- Holds an X-ray tube head out in front of its slide.
- Two parallel upright steel plates, 340 mm apart face to face; the front one's middle is 306 mm to the right of the rear one's, at the same height.
- The head, 40 kg with accessories, has its weight 207 mm in front of the front plate's rear face.
- The part passes a cover window 142 wide and 106 high, 12 mm in front of the rear plate, its middle 11 mm to the right.
- A hose clamp hangs underneath: two M4 screws 48 mm apart along the part, their middle 300 mm from the rear plate's centre.
- The image suffers if the head sags or sways.
- Quantity: 200 a year.

Going 306 mm sideways over 340 mm forward is a slant of 42°. A straight piece with two parallel mitres does it in 458 mm, with no bend to hold in tolerance. I saw it from 100 × 100 × 4 hollow section and weld it between the plates.

The head's weight acts 0.63 m from the root: 392 N × 0.63 = 247 N m. With a section modulus of 46 cm³ that is 5 MPa, so strength isn't the question. A closed square section is stiff both in bending and in twist, and the slanted arm sees both. Its cut is 134.6 mm wide in the cover's plane and 100 high, so it fits the window.

The 4 mm wall takes the clamp's M4 threads directly; they go into the lower wall only. S235 suits the welds.

CAD program (FreeCAD, mm):

```python
"""Tube support."""

import math
import FreeCAD as App
import Part
from FreeCAD import Vector

END_CLAMP, END_CLAMP_AT = (84, 46, 24), 300             # under the tube support
HG20 = dict(w=20, h=17.5, screw=5, sink=8.5, block_w=44, block_l=77.5, block_h=30, across=32, along=36, thread=6)
BEAM_W = 120
BEAM_BACK = -75
BEAM_FRONT = BEAM_BACK - BEAM_W
PAD_T = 3
SID_RAIL_Y = BEAM_FRONT - PAD_T
SLIDE_BACK = SID_RAIL_Y - HG20["block_h"]
SLIDE_T = 15
SLIDE_FRONT = SLIDE_BACK - SLIDE_T
SUPPORT, SUPPORT_T, SUPPORT_ANGLE, SUPPORT_END, FLANGE_T = 100, 4, 42, -593, 10
ROOT_X, ROOT_Y = 422, SLIDE_FRONT - FLANGE_T
SWIVEL_X = ROOT_X + (ROOT_Y - SUPPORT_END) * math.tan(math.radians(SUPPORT_ANGLE))      # by the head's centre of mass


def both(size, about=0):
    return (about - size, about + size)


def oblong(half, r, a, b):
    """A square bar along x from a to b, with its long edges rounded."""
    bar = Part.makeBox(b - a, 2 * half, 2 * half, Vector(a, -half, -half))
    return bar.makeFillet(r, [e for e in bar.Edges if e.BoundBox.XLength > b - a - 0.01])


END_CLAMP_HOLES = [(x, 0) for x in both(END_CLAMP[2], END_CLAMP_AT)]
SUPPORT_L = (SWIVEL_X - ROOT_X) / math.sin(math.radians(SUPPORT_ANGLE))


def make_tube_support():
    """Hollow section 100 x 100 x 4 with parallel mitres. x runs along the part from the centre of the rear plate's front face; z is up."""
    half, slant = SUPPORT / 2, math.tan(math.radians(SUPPORT_ANGLE))
    part = oblong(half, 7, -SUPPORT, SUPPORT_L + SUPPORT)
    part = part.cut(oblong(half - SUPPORT_T, 7 - SUPPORT_T, -SUPPORT, SUPPORT_L + SUPPORT))
    points = [Vector(x + y * slant, y, -60) for x, y in ((0, -60), (SUPPORT_L, -60), (SUPPORT_L, 60), (0, 60))]
    mitres = Part.Face(Part.makePolygon(points + points[:1])).extrude(Vector(0, 0, 120))
    part = part.common(mitres)
    for x, y in END_CLAMP_HOLES:
        part = part.cut(Part.makeCylinder(4 / 2, SUPPORT_T, Vector(x, y, -half)))
    return part.removeSplitter()


result = make_tube_support()
Part.show(result)
```
